The rear castor of a 25 kg robot needs a mounting that reaches out between two battery bays. The castor's top plate, 26 x 26 mm with four M3 threads on 15 x 15 mm, lies 58 mm above the floor and 166 mm behind the drive axle; its wheels trail by up to 20 mm more. Set down on its castor, the robot puts 250 N there. On each side stands a bay wall, with its inner face 44.5 mm from the centre plane and M4 screws at 62 and 110 mm behind the axle, 62.75 mm above the floor. A 0.5 kg charger stands on top, on four M4 screws spaced 56 mm lengthwise and 68 mm across, centred 108 mm behind the axle. Two nuts below, 95 mm behind the axle and 30 mm to each side, must be reached from above with a socket spanner. A door slides across the top near the castor. We need 100 a year.

The beam is a cantilever: 250 N acts 76 mm behind the rear side screws. A plate 89 mm wide and 9.5 mm thick sees 19,000/(89 x 9.5²/6) = 14 MPa, so strength doesn't set the thickness. The side screws do. Their M4 threads run 13 mm into the edge and need metal above and below; 9.5 mm leaves 2.75 mm on each side. Sheet has no edge to tap, so I mill the part from 6061 plate in two set-ups and drill the edges in a jig.

The castor's screws are countersunk from above, so the door slides over them. The charger's four holes are tapped. Two 14 mm holes let the spanner through to the nuts. Behind the bay walls the outline tapers to 36 mm at the tip, which still leaves over 4 mm on each side of the castor's plate.

The part in build123d (millimetres):

```python
"""Castor beam: x runs forward from the drive axle, y to the left from the centre plane, z up from the beam's underside, 58 mm above the floor."""

import math
from build123d import *

SHEET = 1.9
PLATE = 3.04
CLEAR = {2: 2.1, 2.5: 2.8, 3: 3.4, 4: 4.5, 5: 5.5}
SUNK_HEAD = 2.24  # ISO 10642 head, in thread diameters
BAY_Y = 47.5
DIVIDER_STUDS, NUT_ACCESS_D = [(x, 30) for x in (-95, -40, 9)], 14
BULKHEAD_X = 92
BULKHEAD_FRONT = BULKHEAD_X + SHEET
BULKHEAD_SCREWS = [(BULKHEAD_FRONT - 11.5, y) for y in (-85, 0, 85)]
BULKHEAD_STUDS = [(BULKHEAD_FRONT - 26, y) for _, y in BULKHEAD_SCREWS]
CHARGER_X = -108
CHARGER_HOLES = (56, 68)
BEAM_T, BEAM_FRONT, BEAM_SCREWS_X, BEAM_TAP_DEPTH = 9.5, -50, (-110, -62), 13
CASTOR_X = -166
CASTOR_PITCH = (15, 15)
BEAM_CORNER_X, BEAM_TIP_X, BEAM_TIP_HALF = -159, -179, 18


def polar(r, angle):
    return r * math.cos(math.radians(angle)), r * math.sin(math.radians(angle))


def corners(pitch, middle=(0, 0)):
    return [(middle[0] + a * pitch[0] / 2, middle[1] + b * pitch[1] / 2) for a in (-1, 1) for b in (-1, 1)]


def facing(point, angle):
    """An upright plane that looks along the compass angle: x to the right as seen from outside, y up."""
    return Plane(point, x_dir=polar(1, angle + 90), z_dir=polar(1, angle))


PAN_STUDS = [(x, s * y) for x, y in DIVIDER_STUDS for s in (-1, 1)] + BULKHEAD_STUDS


def both_sides(half):
    """A whole outline from its left half."""
    return [*half, *[(x, -y) for x, y in half[::-1]]]


def beam_outline():
    with BuildSketch() as outline:
        Polygon(*both_sides([(BEAM_FRONT, BAY_Y - PLATE), (BEAM_CORNER_X, BAY_Y - PLATE), (BEAM_TIP_X, BEAM_TIP_HALF)]), align=None)
        fillet(outline.vertices(), 2)
    return outline.sketch


with BuildPart() as beam:
    extrude(beam_outline(), BEAM_T, dir=(0, 0, 1))
    with Locations(*[(x, y, BEAM_T) for x, y in corners(CASTOR_PITCH, (CASTOR_X, 0))]):
        CounterSinkHole(CLEAR[3] / 2, 1.5 * SUNK_HEAD, counter_sink_angle=90)
    with Locations(*[(x, y, BEAM_T) for x, y in corners(CHARGER_HOLES, (CHARGER_X, 0))]):
        Hole(2)
    with Locations(*[(x, y, BEAM_T) for x, y in PAN_STUDS[:2]]):  # a socket spanner reaches the two nuts below
        Hole(NUT_ACCESS_D / 2)
    with Locations(*[facing((x, s * (BAY_Y - PLATE), BEAM_T / 2), 90 * s) for x in BEAM_SCREWS_X for s in (-1, 1)]):
        Hole(2, BEAM_TAP_DEPTH)
        Hole(1.65, BEAM_TAP_DEPTH + 3)

result = beam.part
```
